- Divides a light section from a camera section in a round probe, and joins the two.
- Datum: centre of the face toward the light section.
- Light side: a drum with six M3 threads at radius 64.5 mm, every 60° from 0°, and two 3 mm dowels at 90° and 270° that stand out by 2.5 mm. A foam ring, 145 to 150 mm across, seals a clear sleeve.
- Camera side: a hexagonal housing with a round pilot, 87.6 mm across and 3 mm high. Its foam seal, 108 to 114 mm across flats, has corners over the dowels. The M3 screws go in from this side, outside the foam, with an O-ring under each head.
- Four 5 mm rods pass at radius 57.5 mm, at 30°, 150°, 210° and 330°; they press the stack with up to 1.5 kN.
- One of the two copies carries four circuit-board standoffs at radius 48.5 mm, at 45° and every 90° on.
- Leads with plugs pass the middle.
- 40 a year.

The plate stays under constant pressure, so a plastic one would creep. I use 4 mm 6061-T6, laser-cut to 150 mm outside so that it covers the sleeve's seal, then drilled on the mill.

The 88 mm bore does two jobs: it centres the housing's pilot with 0.2 mm a side, and it lets plugs through. Rods get 5.3 mm holes and the M3 screws 3.4 mm.

The dowel holes need care, because the foam's corners lie right over them. Drilled through, they would open a leak path. They are blind, 3.1 mm wide and 2.8 mm deep, which takes the 2.5 mm of dowel and leaves 1.2 mm of metal. An end mill cuts them with a flat floor, since a drill's point would go 0.9 mm deeper and leave only 0.3 mm.

Four 4.2 mm holes take self-clinching standoffs. Both copies have them although only one needs them, so there is a single part to cut and stock. Their centres lie only 4.5 mm from the edge of the bore, where such standoffs call for about 6 mm, so pressing them in with that edge free can bulge the bore and jam the pilot. I have them pressed in with a plug in the bore, turned to fit its 88 mm, which supports the edge.

The model, in CadQuery:

```python
"""Deck. Its face at z = 0 meets a drum."""

import math
import cadquery as cq

BODY_D = 150
PLATE_T = 4
CLEAR = {2: 2.2, 2.5: 2.9, 3: 3.4, 4: 4.5, 5: 5.3}
STANDOFF_D = 4.2
DOWEL_SLIP_D = 3.1
BOLT_R = 64.5
DECK_SCREW_ANGLES = [60 * k for k in range(6)]
DECK_DOWEL_ANGLES, DECK_DOWEL_DEEP = [90, 270], 2.8  # blind, since the housing's gasket lies over them
DECK_BORE = 88
ROD_R = 57.5
ROD_ANGLES = [30, 150, 210, 330]
HUB_SCREW_R = 48.5  # close to the bore, which a plug supports while the standoffs are pressed in
HUB_SCREW_ANGLES = [45, 135, 225, 315]


def polar(radius, angle):
    return (radius * math.cos(math.radians(angle)), radius * math.sin(math.radians(angle)))


def around(radius, angles):
    return [polar(radius, angle) for angle in angles]


DECK_HOLES = [(ROD_R, ROD_ANGLES, CLEAR[5]), (BOLT_R, DECK_SCREW_ANGLES, CLEAR[3]), (HUB_SCREW_R, HUB_SCREW_ANGLES, STANDOFF_D)]

deck = cq.Workplane("XY").circle(BODY_D / 2).circle(DECK_BORE / 2).extrude(PLATE_T)
for radius, angles, d in DECK_HOLES:
    deck = deck.cut(cq.Workplane("XY").pushPoints(around(radius, angles)).circle(d / 2).extrude(PLATE_T))
deck = deck.cut(
    cq.Workplane("XY").pushPoints(around(BOLT_R, DECK_DOWEL_ANGLES)).circle(DOWEL_SLIP_D / 2).extrude(DECK_DOWEL_DEEP)
)

result = deck
```
